- Show the instrument's state as a glowing line down the front seam of its tower.
- Datum: depth from the tower's front face, height from the bench.
- The two tower shells, 3 mm thick, meet at this seam. The gap between them may be up to 3 mm wide, and both edges can be bonded.
- Top: the tower's front face ends at height 465 mm.
- Bottom: a cover slopes up under the strip, from height 155 mm at the front face to 163 mm at 8 mm depth. Keep a small gap to it.
- Blue lamps sit on a board between heights 192 and 452 mm. The board's face is 12 mm deep; leave at least 3 mm in front of it.
- No load but wiping, with 70% ethanol.
- Quantity: 200 a year.

The strip has to carry light from lamps inside the tower to a narrow line outside, and stand wiping with ethanol. It is clear polycarbonate, milled from 2 mm sheet. Light enters at the rear edge and leaves at the front edge, so the edges are polished.

At 8 mm deep it reaches past the 3 mm shells towards the lamps and stops 4 mm short of their board. The sides are plain, so the shells' edges can be glued to them along the whole length.

The top is square at 465 mm, where the tower's front ends. The lower end is cut to the cover's slope with a gap of 0.3 mm, so the strip does not bear on the cover. That makes it about 309 mm long at the front.

CAD program (build123d, mm):

```python
"""Light strip. x is the depth less 55, so the tower's front face is at x = -55; y is the height from the bench."""

from functools import cache
from build123d import *

CUT = Mode.SUBTRACT
SEAM = 0.3
DECK = 141
SWEEP = [(-71, DECK), (12, 227), (116, 410)]
BACK = [(181, 371), (122, 162), (32, 0)]
TOWER_Y = 48.5
TOWER_B = 103.5
STRIP_T, STRIP_DEPTH, STRIP_Z = 2, 8, (154, 465)


@cache
def main_profile(inset, open_back=False):
    back = [(y + 65 * open_back, z - 39 * open_back) for y, z in BACK]
    with BuildSketch(Plane.YZ) as profile:
        with BuildLine():
            Polyline(back[2], (-310, 0), (-310, DECK), SWEEP[0])
            ThreePointArc(SWEEP)
            Line(SWEEP[2], back[0])
            ThreePointArc(back)
        make_face()
        if inset:
            offset(amount=-inset, kind=Kind.INTERSECTION)
    return profile.sketch


front = TOWER_Y - TOWER_B
with BuildPart() as strip:
    with BuildSketch():
        Polygon((front, DECK), (front + STRIP_DEPTH, DECK), (front + STRIP_DEPTH, STRIP_Z[1]), (front, STRIP_Z[1]), align=None)
        add(Plane.YZ.to_local_coords(main_profile(-SEAM)), mode=CUT)
    extrude(amount=STRIP_T)

result = strip.part
```
